- Keeps a 4.4 kg battery pack from sliding sideways on its tray when a robot corners or hits something; there is one at each end. Up to 3 g, so 130 N.
- Origin: the pack's centre on the tray's top face; x toward the end, y across.
- The pack ends at x 130. It is 150 mm wide, stands on foam 4 mm above the tray, and has 4 mm edge radii.
- The tray is 4 mm aluminium and ends at x 160.
- Two things must stay reachable from above: a screw head of 9.5 mm at (152, -20), and a notch in the tray from x 136 outward, y 6 to 26, through which a key passes.
- Dry, inside the hull, up to 50 °C or more.
- Yearly quantity: 120.

A simple angle does this: laser-cut from 2 mm 5052-H32 and bent once. It is 130 mm long, with a 30 mm upright and a 22 mm foot that points away from the pack. Set 1 mm from the pack, the foot ends at x 153, still on the tray. The pack's flat end begins 8 mm up, so 22 mm of the upright's height meets it.

Screw and notch lie within 26 mm of the middle. I cut 64 mm out of the foot there, which leaves two feet, each 33 mm wide. The cut runs 8 mm up the upright, so it clears the bend, and both feet still fold in one stroke.

The feet are weakest at their screw holes. With all 130 N at the top edge, 130 x 30 over a section modulus of 38 mm³ gives about 103 MPa, against a yield of at least 160 MPa. Each foot has one 4.5 mm hole, 14 mm from the face, for an M4 screw.

The model, in CadQuery:

```python
"""Battery stop. The pack's end meets the face x = 0. The gap between the feet leaves room for a key and for a screw of the tray."""

import cadquery as cq

SIDES = (-1, 1)
CLEAR = {2.5: 2.9, 3: 3.4, 4: 4.5, 5: 5.5, 6: 6.6, 8: 9}  # ISO 273 medium
STRAP_T = 2
STRAP_FOOT = 22
BATTERY_STOP_L, BATTERY_STOP_H, BATTERY_STOP_GAP, BATTERY_STOP_SCREW = 130, 30, 64, (14, 48)

out, along = BATTERY_STOP_SCREW

stop = (
    cq.Workplane("XZ")
    .moveTo(0, BATTERY_STOP_H)
    .lineTo(0, 2 * STRAP_T)
    .tangentArcPoint((2 * STRAP_T, 0), relative=False)
    .lineTo(STRAP_FOOT, 0)
    .lineTo(STRAP_FOOT, STRAP_T)
    .lineTo(2 * STRAP_T, STRAP_T)
    .tangentArcPoint((STRAP_T, 2 * STRAP_T), relative=False)
    .lineTo(STRAP_T, BATTERY_STOP_H)
    .close()
    .extrude(BATTERY_STOP_L / 2, both=True)
)

window = (
    cq.Workplane("YZ")
    .rect(BATTERY_STOP_GAP, 8 * STRAP_T)
    .extrude(STRAP_FOOT)
    .edges("|X")
    .fillet(STRAP_T)
)

holes = (
    cq.Workplane("XY")
    .pushPoints([(out, s * along) for s in SIDES])
    .circle(CLEAR[4] / 2)
    .extrude(STRAP_T)
)

result = stop.cut(window).cut(holes)
```
